A rover's antenna mast is screwed to the outside of its welded aluminium body, whose 3 mm side is too thin to take the mast's moment alone; this part backs it up from inside, ten a year. The free space is 126 mm long, between a partition and the tail wall, and runs down from the side's top edge. From the middle of that edge, the mast foot's four M5 screws come through 29 mm forward and 21 mm rearward, at 9 and 38 mm down, and need threads on the inside, while an existing nut 8 mm across sits on the side's inner face 41 mm rearward and 28 mm down. The worst load is 100 N sideways on the mast, 428 mm above the edge.

At the lower screws the moment is 100 N x 466 mm = 46.6 N m. A flat plate welded to the side is the simplest way to spread it, in 5052 so that it welds to the body.

I make it 116 x 112 mm and 6 mm thick. Less the two 6.4 mm nut holes, the section is 103 x 6² / 6 = 618 mm³, and the stress 75 MPa, against about 190 MPa at yield away from the welds. At 3 mm it would be four times as much. The welds soften about 25 mm at each end, to some 65 MPa at yield. The middle 66 mm alone, less the holes, has 53 x 6² / 6 = 318 mm³ and would see 147 MPa, so the plate still holds.

The length leaves 5 mm at each end for the weld. The plate therefore doesn't touch the walls, and a short strip of the thin side still carries load there. A torch doesn't fit into 5 mm, so the plate is welded in before the partition and the tail wall.

The four holes take clinched M5 nuts, pressed in before welding. A 12 mm hole clears the existing nut. Corners are rounded to 6 mm.

The model, in FreeCAD:

```python
"""Mast doubler.

The origin is the middle of the plate's face away from the side, 56 mm below the side's top edge; x runs rearward, y up and z outward, toward the side.
The tub is the welded body; the deck is its cover, whose skirt hangs down outside the tub's side, under the mast's foot.
"""

import FreeCAD as App
import Part
from FreeCAD import Vector

SIDES = (-1, 1)
CLINCH = {3: (4.2, 6.3, 1.5), 4: (5.4, 7.9, 2), 5: (6.4, 8.7, 2), 6: (8.7, 11, 4)}  # hole, body, height
PLATE = 3
DECK_Z = 302
TAIL_Y = 275
TUB_DROP = 6  # the tub's edge stays under the deck's bend
CROSS_REAR = 146
MAST_HEEL, DOUBLER = 26, (116, 112, 6)  # the foot's flange runs down the skirt, with a plate behind it

# Places on the tub's side: rearward, up
MAST = Vector(205, 276, 0)
MAST_DOUBLER = Vector((CROSS_REAR + TAIL_Y - PLATE) / 2, DECK_Z - TUB_DROP - DOUBLER[1] / 2, 0)
SKIRT_SCREWS = [Vector(y, 268, 0) for y in (-70, 90, 250)]
MAST_SCREWS = [Vector(end * 25, z, 0) for z in (11, 8 - MAST_HEEL) for end in SIDES]


def holes(places, d):
    return [Part.makeCylinder(d / 2, DOUBLER[2] + 2, place - Vector(0, 0, 1)) for place in places]


def block(size, radius):
    box = Part.makeBox(size[0], size[1], size[2], Vector(-size[0] / 2, -size[1] / 2, 0))
    corners = [e for e in box.Edges if e.BoundBox.ZLength > size[2] / 2]
    return box.makeFillet(radius, corners)


doubler = block(DOUBLER, 6)
cutters = holes([MAST + screw - MAST_DOUBLER for screw in MAST_SCREWS], CLINCH[5][0])
cutters += holes([SKIRT_SCREWS[-1] - MAST_DOUBLER], 12)  # round a deck nut
doubler = doubler.cut(cutters)

result = doubler
Part.show(result)
```
